We need a cushion between a hard nylon plate and the back of a hand. The plate's underside is close to a cylinder of 55 mm radius. Measure from its crest, midway between the two finger screws: x toward the little finger, y toward the wrist.

It has to cover two 5 mm insert holes at (−12, 3.3) and (12, −3.6), and three 4.5 mm powder holes at (1.1, 5.9), (−0.9, 25.9) and (3.8, 64.3). The plate's front edge runs about 6 mm ahead of the line through the insert holes and must not touch the knuckles. The underside reaches 23 mm to each side at the front, 16.5 and 24 mm (thumb side first) at y = 58, and 15 and 28 mm at y = 70.

It is worn all day against sweaty skin and gets replaced at each service. Sixty a year, plus spares.

Closed-cell foam cushions without soaking up sweat. I cut it flat from 2 mm sheet and curve it warm over a form to the plate's 55 mm radius, so it lies in place without pulling at its edges.

The outline is a plain four-sided patch that narrows a little toward the wrist. Its front edge is slanted parallel to the line of the insert holes and runs a little past the plate's edge, which keeps hard nylon off the knuckles. At the rear it ends at y = 69, about 2.5 mm beyond the last powder hole. The sides stay inside the plate at its narrow waist.

All corners have a 3 mm radius, since sharp foam corners are the first to lift. There are no openings, and the side toward the plate is self-adhesive all over, so the liner stays put and all five holes are sealed. At a service it is peeled off and renewed.

The model, in CadQuery:

```python
"""Plate liner."""

import cadquery as cq

BACK_R = 55
SHELL_DROP = 10.5
CUFF_Y = 92
LINER_T = 2
LINER_CORNER_R = 3
LINER_PLAN = [(-21, -1.5), (19, -13), (22, 69), (-14, 69)]  # covers the inserts and laps the front edge

back = (
    cq.Workplane("XZ", origin=(0, 0, -BACK_R))
    .circle(BACK_R)
    .extrude(CUFF_Y, both=True)
)

plan = (
    cq.Workplane("XY")
    .polyline(LINER_PLAN)
    .close()
    .extrude(-SHELL_DROP)
    .edges("|Z")
    .fillet(LINER_CORNER_R)
    .intersect(back)
)

liner = plan.faces(">Z").val().thicken(-LINER_T)

result = cq.Workplane(obj=liner)
```
